When a cleaning robot is dead, someone rolls it by hand, with the fingers in an opening on each side of the rear cover. This part closes the right opening from behind. Positions are from the robot's vertical axis, x to the rear and y to the right.

- Opening: 101 × 26 mm, corners 8 mm, its middle at x 135 and 420 mm above the floor, facing sideways.
- The 3 mm cover is curved there: its inner face has a radius of about 133 mm round x 106, y 90, and leans in toward the top.
- Inside the cover a round post, 16 mm across, stands at x 100, y 194.
- Each hand pulls or pushes with up to 80 N.
- No water or fingers may get past it to the inside.
- 1,000 a year.

The fingers need depth, and the post limits it. I make a cup with a flat floor turned 15 degrees to the rear, much as the cover's corner turns. The floor's back then passes the post by about 5 mm, and the cup is 22 mm deep at its middle, measured from the cover's skin.

Inside, the floor is 106 × 26 mm; turned by 15 degrees, its length still spans the opening. The sides open by 2 degrees, so the part leaves a simple two-part mould. Walls are 2.5 mm, with rounded corners inside and out.

The rim is shaped to the cover's inner face and bonded there. It is about 265 mm round and 2.5 mm wide, so 80 N puts only 0.12 MPa on the bond. I choose PC-ABS, injection moulded, which bonds well and stands up to hands. Moulding the cup with the cover would make a deep undercut.

The part in CadQuery (millimetres):

```python
"""Right grip."""

from math import cos, radians, sin
import cadquery as cq

WALL = 3
MIDDLE = ((208, 556, 516, 153), (350, 512, 476, 142), (497, 452, 422, 130))
SLOT_REAR = 208
NECK_Z = MIDDLE[-1][0]
GRIP_Z, GRIP, GRIP_ANGLE, GRIP_OFFSET, GRIP_FLOOR, GRIP_WALL = 420, (106, 26), 15, 76, 228.5, 2.5


def plan(skin, z, inset=0):
    """Length, width and corner radius of a tier at height z, so far inside its skin."""
    sizes = [0, 0, 0]
    for row in skin:
        share = 1
        for other in skin:
            share *= 1 if other is row else (z - other[0]) / (row[0] - other[0])
        sizes = [s + share * v for s, v in zip(sizes, row[1:])]
    return sizes[0] - 2 * inset, sizes[1] - 2 * inset, sizes[2] - inset


def rounded(length, width, radius):
    return cq.Sketch().rect(length, width).vertices().fillet(radius)


def tier(skin, z0, z1, inset=0):
    """The solid within a tier's skin from z0 to z1."""
    heights = [z0 + k / (len(skin) - 1) * (z1 - z0) for k in range(len(skin))]
    sections = [rounded(*plan(skin, z, inset)).moved(cq.Location((0, 0, z))) for z in heights]
    return cq.Workplane("XY").placeSketch(*sections).loft()


def grip_plane(side):
    """The floor of a grip recess; its normal points out of the cover."""
    out = cq.Vector(sin(radians(GRIP_ANGLE)), side * cos(radians(GRIP_ANGLE)), 0)
    along = cq.Vector(cos(radians(GRIP_ANGLE)), -side * sin(radians(GRIP_ANGLE)), 0)
    return cq.Plane(out * GRIP_FLOOR + along * GRIP_OFFSET + cq.Vector(0, 0, GRIP_Z), along, out)


def grip_room(grow=0, reach=40):
    """The room of a grip recess, its floor on XY, widening outwards."""
    return (
        cq.Workplane("XY", origin=(0, 0, -grow))
        .placeSketch(rounded(GRIP[0] + 2 * grow, GRIP[1] + 2 * grow, 8 + grow))
        .extrude(reach + grow, taper=-2)
    )


def make_grip(side):
    """The cup behind a grip opening; its rim lies on the cover's inner face."""
    cup = (
        grip_room(GRIP_WALL)
        .faces("<Z").edges().fillet(1.5 * GRIP_WALL)
        .cut(grip_room(reach=45))
        .faces(cq.selectors.NearestToPointSelector((0, 0, 0))).edges().fillet(GRIP_WALL / 2)
    )
    placed = cq.Workplane(obj=cup.val().moved(cq.Location(grip_plane(side))))
    return placed.intersect(tier(MIDDLE, SLOT_REAR, NECK_Z, WALL + 0.05))


result = make_grip(1)
```
